Five wires must cross the rim of a spinning motor drum without ever touching it. Design the piece that holds them; 1,500 a year.

Datum: the plane where housing and cover meet, z toward the output; radii from the motor's axis; x across the wires. The housing's pocket is 17 mm wide, with its roof at z 8 and outer wall at radius 48.4 (R3 corners). The drum is 87 mm across and ends at z 2.8, round an 81 mm stator. The cover's wall, 90 mm outside, starts at z 0 and runs down.

Three 2.2 mm silicone leads lie at x -1.8, 0.5 and 2.8, and a 2.2 mm soft sleeve with two thin wires at x -4.4. They come outward at z 6.8, bend at 6.8 mm radius and descend at radius 47.2. The piece slides in from below, after the wires are in place. It may reach 100 °C and must insulate.

The shape is small, curved and insulating, so a moulding in PA6-GF30 suits it; the glass keeps it stiff when warm. The mould opens radially, and the sides have 1 degree of draft.

Toward the motor the piece follows the drum's corner at 0.5 mm, above and beside it. Its tip ends at radius 40.7, so it slides up past the stator. On the other side a channel from x -5.7 to 4.1 holds the wires. Its saddle has a radius of 5.7 mm, so a 2.2 mm lead lies on it at exactly the 6.8 mm bend.

At the foot of the bend a flat rib stands 1.9 mm from the pocket's round wall in the middle, and 1.7 mm at the sleeve. It squeezes the leads by 0.3 to 0.4 mm and the sleeve by 0.5 mm. That keeps them in place, but a rib 1.2 mm high grips a lead with only a few newtons. So the piece and the leads are bedded in silicone adhesive: on 10 mm of bend and half a lead's girth, 3.5 mm, it bears about 35 N a lead at 1 MPa, and keeps a tug of that size from the winding. The two thin wires have only the pinched sleeve's grip. The body rests on the cover's edge, which shuts it in, and a 1 mm lip hangs 2 mm down outside the cover to keep the wires off that edge.

The part in CadQuery (millimetres):

```python
"""Lead guide. A saddle that carries the leads over the rotor's rim, and clamps them to the pocket's wall. The cover shuts it in."""

import math
import cadquery as cq

OUTER_D = 100
HEIGHT = 42.6
BREAK = 0.3  # edge breaks and lead-ins
GLUE = 0.05  # play of a bonded seat
SLIP = 0.05  # play of a pilot
DRAFT = 1
OUTPUT_BEARING = (45, 58, 7)  # 6809-ZZ/C4: bore, outside, width
STATOR_D = 81
BOSS_H = 9.5
LUG_H = 8
SPIGOT_H = 1
RIM_H = LUG_H + SPIGOT_H
WALL_H = 16  # the inner wall carries the stator outside and the ring inside
BEARING_SEAT = BOSS_H - OUTPUT_BEARING[2]
POCKET_W = 17
POCKET_TO = 48.4
POCKET_CORNER_R = 3
POCKET_SKIN = 1
FLANGE_T = 1.5
CARRIER_T = OUTPUT_BEARING[2] + FLANGE_T
ROTOR_D = 87
YOKE_H = 12.8
DISC_RIM_T = 1
DISC_H = 4
COVER_D = 90
LEAD_D = 2.2
LEAD_BEND_R = 6.8
LEAD_PITCH = 2.3
LEAD_X = 0.5
SLEEVE_X = -4.4  # in the guide the thermistor's leads lie in a silicone sleeve of 2.2 x 0.8, which the clamp shuts on them
LEAD_R = POCKET_TO - 1.2
PHASE_NOTCH = (LEAD_X - LEAD_PITCH - LEAD_D / 2, LEAD_X + LEAD_PITCH + LEAD_D / 2, LEAD_D - 0.2)  # from x, to x, depth
GUIDE_TIP, GUIDE_CLEAR, GUIDE_ROOT_R = STATOR_D / 2 + 0.2, 0.5, 0.8  # it passes the stator, and stands clear of the rotor
GUIDE_H, GUIDE_LIP_T, GUIDE_LIP_H = RIM_H - POCKET_SKIN - GLUE, 1, 2
GUIDE_CHANNEL = (SLEEVE_X - LEAD_D / 2 - 0.2, PHASE_NOTCH[1] + 0.2)  # from x, to x
CLAMP_GAP, CLAMP_H = LEAD_D - 0.3, 1.2  # between the guide's rib and the pocket's wall
Z_CARRIER = HEIGHT - CARRIER_T
Z_MOUNT = Z_CARRIER - BEARING_SEAT
Z_STATOR = Z_MOUNT - WALL_H
Z_ROTOR = Z_STATOR - DISC_H
COVER_H = Z_MOUNT - RIM_H


def guide_back():
    """The guide's side toward the rotor as (y, z), from the tip over the magnets to the lip outside the cover."""
    over, beside, lip = Z_ROTOR + DISC_RIM_T + YOKE_H + GUIDE_CLEAR - COVER_H, ROTOR_D / 2 + GUIDE_CLEAR, (COVER_D + SLIP) / 2
    return [(-GUIDE_TIP, over), (-beside, over), (-beside, 0), (-lip, 0), (-lip, -GUIDE_LIP_H)]


def drafted(x0, x1, lean):
    """A plan from the guide's tip outward, whose sides lean in by that angle."""
    step = (OUTER_D / 2 - GUIDE_TIP) * math.tan(math.radians(lean))
    return (
        cq.Workplane("XY", origin=(0, 0, -RIM_H))
        .polyline([(x0, -GUIDE_TIP), (x0 + step, -OUTER_D / 2), (x1 - step, -OUTER_D / 2), (x1, -GUIDE_TIP)])
        .close()
    )


back, half, clamp = guide_back(), POCKET_W / 2 - GLUE, CLAMP_GAP - POCKET_TO
lip, drop = back[-1][0] - GUIDE_LIP_T, (OUTER_D / 2 - GUIDE_TIP) * math.tan(math.radians(DRAFT))
side_plane = cq.Workplane("YZ", origin=(-POCKET_W, 0, 0))

bend = side_plane.center(LEAD_BEND_R - LEAD_R, 0).circle(LEAD_BEND_R - LEAD_D / 2).extrude(2 * POCKET_W)
rib = (
    side_plane
    .polyline([(clamp, -RIM_H), (0, -RIM_H), (clamp + 2, CLAMP_H + 2), (clamp, CLAMP_H)])
    .close()
    .extrude(2 * POCKET_W)
)
channel = (
    drafted(*GUIDE_CHANNEL, -DRAFT)
    .extrude(2 * RIM_H)
    .cut(bend)
    .cut(rib)
    .edges()
    .filter(lambda e: e.geomType() == "ELLIPSE")
    .fillet(GUIDE_ROOT_R / 2)
)

plan = (
    drafted(-half, half, DRAFT)
    .extrude(2 * RIM_H)
    .intersect(cq.Workplane("XY", origin=(0, 0, -RIM_H)).circle(POCKET_TO - GLUE).extrude(2 * RIM_H))
    .edges("|Z")
    .edges("<Y")
    .fillet(POCKET_CORNER_R)
)
guide = (
    side_plane
    .polyline([
        (-GUIDE_TIP, GUIDE_H), (-OUTER_D / 2, GUIDE_H - drop), (-OUTER_D / 2, drop / 2),
        (lip, 0), (lip, -GUIDE_LIP_H), *reversed(back),
    ])
    .close()
    .extrude(2 * POCKET_W)
    .edges(cq.selectors.NearestToPointSelector((0, *back[1])))
    .fillet(GUIDE_ROOT_R)
    .edges(cq.selectors.NearestToPointSelector((0, *back[-1])))
    .chamfer(BREAK)
    .intersect(plan)
    .cut(channel)
)

result = guide
```
